Job: join a bought rod end to the lower end of a balancer's pull rod on a robot arm. The rod is a structural steel tube, 50 outside and 38.1 inside.

The rod end has an M30 × 2 shank. With the rod's end face as datum, the shank's tip lies 52 mm inside the tube, and a 15 mm lock nut, 46 across flats, bears on your part from outside. The nut's inner face is 6 mm outside the datum. A guide bush in the tube comes down to 62 mm from the datum.

The tube's end has to pass through a guide ring with a bore of 50.1 at assembly, before the rod end is fitted, so nothing on it may be larger than the tube.

Load: 9.5 kN of tension at full stroke, falling to 1.4 kN, at each swing of the arm. Two per robot, 400 a year.

I turn it from S355 and weld it into the tube, as a thread in the tube would cost wall thickness. The body is 37.9 mm across and reaches 34 mm inside, so it centres itself in the 38.1 mm bore and stays 28 mm short of the bush.

A collar 6 mm long stays outside and gives the lock nut its face. It is 41 mm across, which leaves a ledge of 4.5 mm on the end of the tube. A 4 mm fillet weld fits on that ledge within the tube's diameter and still passes the guide ring. Its throat of 2.8 mm round a 41 mm circle has 364 mm², so 9.5 kN gives 26 MPa.

The M30 × 2 thread runs right through all 40 mm, because the shank comes out at the far end. Under the thread the body keeps about 420 mm², or 23 MPa at full load.

CAD program (CadQuery, mm):

```python
"""Rod plug. z runs up into the tube, whose end face, the datum, lies at z = -602."""

import cadquery as cq

ROD_BORE = 38.1
ROD_END_Z = -602
ROD_PLUG_Z = (-608, -568)
ROD_COLLAR = 41

result = (
    cq.Workplane("XY", origin=(0, 0, ROD_PLUG_Z[0]))
    .circle(ROD_COLLAR / 2)
    .extrude(ROD_END_Z - ROD_PLUG_Z[0])
    .faces("<Z")
    .edges()
    .chamfer(0.5)
    .faces(">Z")
    .workplane()
    .circle((ROD_BORE - 0.2) / 2)
    .extrude(ROD_PLUG_Z[1] - ROD_END_Z)
    .faces(">Z")
    .edges()
    .chamfer(1)
    .faces(">Z")
    .workplane()
    .hole(30)
)
```
